Four of these hold the upper deck of a racing quadcopter over the lower one, which makes 200 a year.

- Distance between the facing surfaces of the decks: 18 mm.
- Both decks have 2.2 mm holes and are held with M2 × 6 cap screws, each tightened to about 300 N.
- The lower screw first passes 2.8 mm of deck and washer. It goes in with medium threadlocker; the upper one goes in dry.
- The upper deck is 1.5 mm thick. The craft ships with it unfitted and with the upper screws run fully home in the posts.
- Wires pass close by, so slim is better. Every gram counts.
- It should not matter which way up the part is fitted.

Slim and light, yet threaded at both ends: I use 3.2 mm round bar in 7075-T6. The wall outside an M2 thread is only 0.6 mm, so the strong alloy is worth having. The bar keeps its bought diameter; it is sawn, faced to 18 mm and tapped alike at both ends, so it has no wrong way up. It has no flats for a spanner either: the threadlocker on the lower screw keeps the post from unscrewing when the parked upper screw is taken out.

The parked upper screw sets the thread depth. All 6 mm of it goes in, so the thread runs 6.8 mm and the drill 8 mm. With the drill points, 1.4 mm of solid metal remains between the two holes. The lower screw engages 3.2 mm.

A 0.1 mm lead-in at each mouth leaves an end ring 0.5 mm wide, about 4.2 mm². At 300 N that is 71 MPa, well within this alloy.

CAD program (OpenSCAD, mm):

```openscad
// Post.

$fn = 96;

M2 = 2;
M2_CORE = 1.6;
DRILL_POINT = 140;
EDGE_BREAK = 0.2;
POST_D = 3.2;
POST_H = 18;
POST_THREAD_L = 6.8;
POST_DRILL_L = 8;
eps = 0.01;

// Height of the cone that a drill leaves.
function point_of(d) = d / 2 / tan(DRILL_POINT / 2);

// Blind tapped hole, from its mouth at z = 0 to the drill's point.
module tapped_hole(d, core, thread_l, drill_l, lead_in) {
    rotate_extrude()
        polygon([
            [0, -eps],
            [d / 2 + lead_in, -eps],
            [d / 2 + lead_in, 0],
            [d / 2, lead_in],
            [d / 2, thread_l],
            [core / 2, thread_l],
            [core / 2, drill_l],
            [0, drill_l + point_of(core)]
        ]);
}

module hole() {
    tapped_hole(M2, M2_CORE, POST_THREAD_L, POST_DRILL_L, EDGE_BREAK / 2);
}

module post() {
    difference() {
        cylinder(d = POST_D, h = POST_H);
        hole();
        translate([0, 0, POST_H])
            mirror([0, 0, 1])
                hole();
    }
}

post();
```
